- Handle on the crank that spins a small grinding fixture, at 30 to 120 turns a minute.
- The crank is a flat steel arm 12 mm thick. An M8 thread goes right through it, 50 mm from the turning axis.
- A 35 mm feed knob sits on the axis beside the handle and must stay within reach.
- Spinning takes under 0.5 N m. The worst case is a shove of 10 N m against a locked spindle: 200 N at the middle of the handle.
- It must tighten with a spanner and not work loose.
- Coolant, oil and bare hands. One per fixture, 1,000 a year.

A hand turning this gently needs no rotating sleeve, so the grip is one plain piece: free-cutting steel bar, turned and chromed against coolant and sweat.

It is 13 mm thick and 48 mm long, enough for three fingers, and leaves 26 mm to the feed knob. Two flats 11 mm apart, 6 mm long, sit next to the crank for the spanner.

The M8 stud is 11 mm long, so it ends inside the 12 mm arm. A 6.2 mm neck, 2.5 mm long, lets the threading tool run out and the shoulder pull up flat on the crank. That neck is the weakest section: 200 N × 26.5 mm gives about 226 MPa even if the shoulder lent no support, which drawn bar of this steel stands.

The part in CadQuery (millimetres):

```python
"""Grip."""

import cadquery as cq

GRIP_D, GRIP_L = 13, 48
GRIP_M, GRIP_THREAD, GRIP_NECK, GRIP_NECK_L, GRIP_AF, GRIP_FLAT = 8, 11, 6.2, 2.5, 11, 6

grip = (
    cq.Workplane("XZ")
    .moveTo(0, -GRIP_THREAD)
    .lineTo(GRIP_M / 2 - 1, -GRIP_THREAD)
    .lineTo(GRIP_M / 2, -GRIP_THREAD + 1)
    .lineTo(GRIP_M / 2, -GRIP_NECK_L)
    .lineTo(GRIP_NECK / 2, -GRIP_NECK_L)
    .lineTo(GRIP_NECK / 2, 0)
    .lineTo(GRIP_D / 2, 0)
    .lineTo(GRIP_D / 2, GRIP_L - 1)
    .lineTo(GRIP_D / 2 - 1, GRIP_L)
    .lineTo(0, GRIP_L)
    .close()
    .revolve(360, (0, 0, 0), (0, 1, 0))
)

# spanner flats
flats = (
    cq.Workplane("XY")
    .rarray(1, GRIP_AF + GRIP_D, 1, 2)
    .rect(GRIP_D, GRIP_D)
    .extrude(GRIP_FLAT)
)

result = grip.cut(flats)
```
